Sun and rain from above blind the camera beside a robot's claw, so its lens needs shade. The camera is a closed box 82 mm long and 42 wide, whose top can't be drilled; measured from the middle of its length, the front edge is at 41 mm and the seam of a removable back cover at −36. The lens lies at about 36 mm, 18 mm below the top, and its view must stay free up to 50° above its axis; 60 a year are needed, for outdoor use.

Shade calls for no more than a flat tongue over the lens. I cut it by laser from 1.5 mm 6061-T6 sheet, 69 × 42 mm, and anodise it black so that it throws no light into the lens.

It reaches 8 mm past the camera's front. Seen from the lens, its edge is 13 mm ahead and 18 mm up, which is 54° above the axis, so the 50° view stays free. Another 3 mm would cut into it.

As the box can't be drilled, the visor is glued on. It runs back to −20, which gives 61 mm of bond behind an 8 mm overhang and stops 16 mm short of the back cover's seam. The corners have a 3 mm radius, for hands and cables.

CAD program (build123d, mm):

```python
"""Camera visor."""

import math
from functools import cache
from build123d import *

CAMERA = (82, 42, 42)


def outline(*corners):
    """A face through (x, y) corners; a third number rounds that corner."""
    points, ends = [Vector(c[0], c[1]) for c in corners], []
    for k, corner in enumerate(corners):
        here, r = points[k], corner[2] if len(corner) > 2 else 0
        back, on = (points[k - 1] - here).normalized(), (points[(k + 1) % len(points)] - here).normalized()
        half = math.radians(back.get_angle(on)) / 2
        ends.append([here + back * (r / math.tan(half)), here + (back + on).normalized() * (r / math.sin(half) - r), here + on * (r / math.tan(half))] if r else [here])
    return closed(ends)


def closed(runs):
    """A face from points and three-point arcs in turn, joined by straight lines."""
    edges = []
    for before, run in zip([runs[-1], *runs], runs):
        if (Vector(before[-1]) - Vector(run[0])).length > 1e-6:
            edges.append(Edge.make_line(before[-1], run[0]))
        if len(run) == 3:
            edges.append(Edge.make_three_point_arc(*run))
    face = Face(Wire(edges))
    return face if face.normal_at().Z > 0 else -face


def rect(x0, y0, x1, y1, r=0):
    return outline((x0, y0, r), (x1, y0, r), (x1, y1, r), (x0, y1, r))


FRONT_VIEW = Plane((0, 0, 0), (1, 0, 0), (0, -1, 0))  # sketch in (x, z)


def pad(sketch, start, end, along="Z", mode=Mode.ADD):
    """Extrudes a sketch between two levels: drawn in (x, y) along Z, (y, z) along X, (x, z) along Y."""
    plane, low = {"Z": (Plane.XY, min(start, end)), "X": (Plane.YZ, min(start, end)), "Y": (FRONT_VIEW, -max(start, end))}[along]
    extrude(plane.offset(low) * sketch, amount=abs(end - start), dir=plane.z_dir, mode=mode)


@cache
def make_camera_visor():
    with BuildPart() as visor:
        pad(rect(-20, 0, CAMERA[0] / 2 + 8, CAMERA[2], 3), 0, 1.5)
    return visor.part


result = make_camera_visor()
```
